This part joins a welding robot's forearm to the hollow reducer that rolls its wrist. Three coaxial shafts pass through it.

Datum: the forearm's end face, on the roll axis; 0° is level, to the left looking ahead, and 90° is up.
- Forearm: 96 mm bore, 5 mm deep; twelve M5 screws from behind on a 114 mm circle, at 45°, 135°, 225° and 315° and 22.5° to each side of these; a 6 mm dowel at 0° on the same circle, standing out 8 mm
- Reducer: seat 87 mm ahead; 90 mm spigot reaching 22 mm back; sixteen M4 screws on a 111 mm circle
- Inside: a turning clamp hub, 44 mm across
- Below, 71 mm ahead: a zero-gauge holder on a flat 60.3 mm from the axis, with one M5 screw and two 4 mm dowels 16 mm apart along the axis
- Loads: 96 N·m of roll torque and 80 N·m of bending
- Welding spatter outside; 600 a year

Both ends must be round, square and on one axis, so I turn the piece from thick 6061-T6 tube and mill only the holes, the dowel slot and the gauge flat.

A 95.96 mm spigot, 4 mm long, centres it in the forearm. The dowel only has to set the angle, so it enters a radial slot 6.02 mm wide with 0.5 mm of float each way. A round hole would fight the spigot.

The bore is 86 mm, opening to 90 mm for the last 24 mm to take the reducer. The outside is 128 mm at the forearm and tapers to 121 mm at the reducer. That leaves 15 mm of wall or more along the body, room for both screw circles.

The bending adds 4 × 80/(12 × 0.114) = 234 N to the most loaded M5 screw, which is little beside its preload. Its thread is 15 mm deep, as it holds in aluminium.

The part in CadQuery (millimetres):

```python
"""Wrist housing. The origin is the datum; Z points ahead along the roll axis, Y points up, and 0° is +X."""

import math
import cadquery as cq

LEAD_IN = 0.5
PLAY = 0.04
EDGE_BREAK = 0.3  # on the outer edge at the forearm, which a hand meets
SLIP = 0.02
PITCH = {3: 0.5, 4: 0.7, 5: 0.8, 6: 1, 8: 1.25, 10: 1.5, 12: 1.75, 16: 1.5, 20: 1.5, 25: 1.5}  # M16 to M25: fine threads, as EN 60423
DOWELS = {4: 12, 6: 16, 8: 20, 12: 40}
DOWEL_FLOAT = 0.5  # room each way for a dowel in a slot that points at a pilot or at another dowel
PILOT = 4
ARM_END = 333
WRIST_SPIGOT, WRIST_PCD, WRIST_SCREWS = 96, 114, (-22.5, 0, 22.5)
WRIST_POCKETS = range(45, 360, 90)
ROLL_GEAR_D, ROLL_GEAR_PCD, ROLL_GEAR_SCREWS, ROLL_GEAR_SCREW = 90, 111, 16, 4
HOUSING_END = 420
HOUSING_D = (128, 121)
GAUGE_PAD_R = 60.3
GAUGE_SCREW_X = 404
GAUGE_DOWELS = [(-8, 0), (8, 0)]
HOUSING_LENGTH = HOUSING_END - ARM_END


def polar(r, angle):
    return r * math.cos(math.radians(angle)), r * math.sin(math.radians(angle))


def circle(pcd, count):
    """Points on a pitch circle; they straddle the x axis."""
    return [polar(pcd / 2, 180 / count + 360 * k / count) for k in range(count)]


def turned(profile):
    """A solid of revolution through corners (diameter, z)."""
    return cq.Workplane("XZ").polyline([(d / 2, z) for d, z in profile]).close().revolve(360, (0, 0), (0, 1))


def point_of(d):
    return d / 2 * math.tan(math.radians(20))


def placed(profile, on, at):
    """Turned tools at points on a plane."""
    tool = turned(profile).val()
    return cq.Workplane(on).pushPoints(at).eachpoint(lambda place: tool.moved(place), useLocalCoordinates=True)


def taps(on, at, d, depth):
    core, deep = d - PITCH[d], depth + 2 * PITCH[d]
    return placed([(0, -deep - point_of(core)), (core, -deep), (core, -depth), (d, -depth), (d, 0), (0, 0)], on, at)


def dowel_depth(d):
    return DOWELS[d] / 2 + 1.5


def dowel_holes(on, at, d):
    depth = dowel_depth(d)
    return placed([(0, -depth - point_of(d)), (d, -depth), (d, 0), (0, 0)], on, at)


REAR = cq.Plane((0, 0, 0), (1, 0, 0), (0, 0, -1))
FRONT = cq.Plane((0, 0, HOUSING_LENGTH), (1, 0, 0), (0, 0, 1))
GAUGE_PAD = cq.Plane((0, -GAUGE_PAD_R, GAUGE_SCREW_X - ARM_END), (0, 0, 1), (0, -1, 0))

spigot = WRIST_SPIGOT - PLAY
outside = [
    (spigot - 2 * LEAD_IN, -PILOT),
    (spigot, -PILOT + LEAD_IN),
    (spigot, 0),
    (HOUSING_D[0] - 2 * EDGE_BREAK, 0),
    (HOUSING_D[0], EDGE_BREAK),
    (HOUSING_D[0], 24),
    (HOUSING_D[1], HOUSING_LENGTH - LEAD_IN),
    (HOUSING_D[1] - 2 * LEAD_IN, HOUSING_LENGTH),
]
inside = [
    (86 + 2 * LEAD_IN, -PILOT),
    (86, -PILOT + LEAD_IN),
    (86, HOUSING_LENGTH - 24),
    (ROLL_GEAR_D, HOUSING_LENGTH - 24),
    (ROLL_GEAR_D, HOUSING_LENGTH - LEAD_IN),
    (ROLL_GEAR_D + 2 * LEAD_IN, HOUSING_LENGTH),
]

wrist_screws = taps(REAR, [polar(WRIST_PCD / 2, a + b) for a in WRIST_POCKETS for b in WRIST_SCREWS], 5, 15)

# the spigot centres the wrist, and this clocks it
slot_width = 6 + SLIP
wrist_slot = (
    cq.Workplane("XY")
    .center(WRIST_PCD / 2, 0)
    .slot2D(slot_width + 2 * DOWEL_FLOAT, slot_width)
    .extrude(dowel_depth(6))
)

reducer_screws = taps(FRONT, circle(ROLL_GEAR_PCD, ROLL_GEAR_SCREWS), ROLL_GEAR_SCREW, 12)

gauge_pad = cq.Workplane(GAUGE_PAD).rect(38, 30).extrude(3).edges("|Y").fillet(5)
gauge_screw = taps(GAUGE_PAD, [(0, 0)], 5, 10)
gauge_dowels = dowel_holes(GAUGE_PAD, GAUGE_DOWELS, 4)

result = (
    turned(outside + inside[::-1])
    .cut(wrist_screws)
    .cut(wrist_slot)
    .cut(reducer_screws)
    .cut(gauge_pad)
    .cut(gauge_screw)
    .cut(gauge_dowels)
)
```
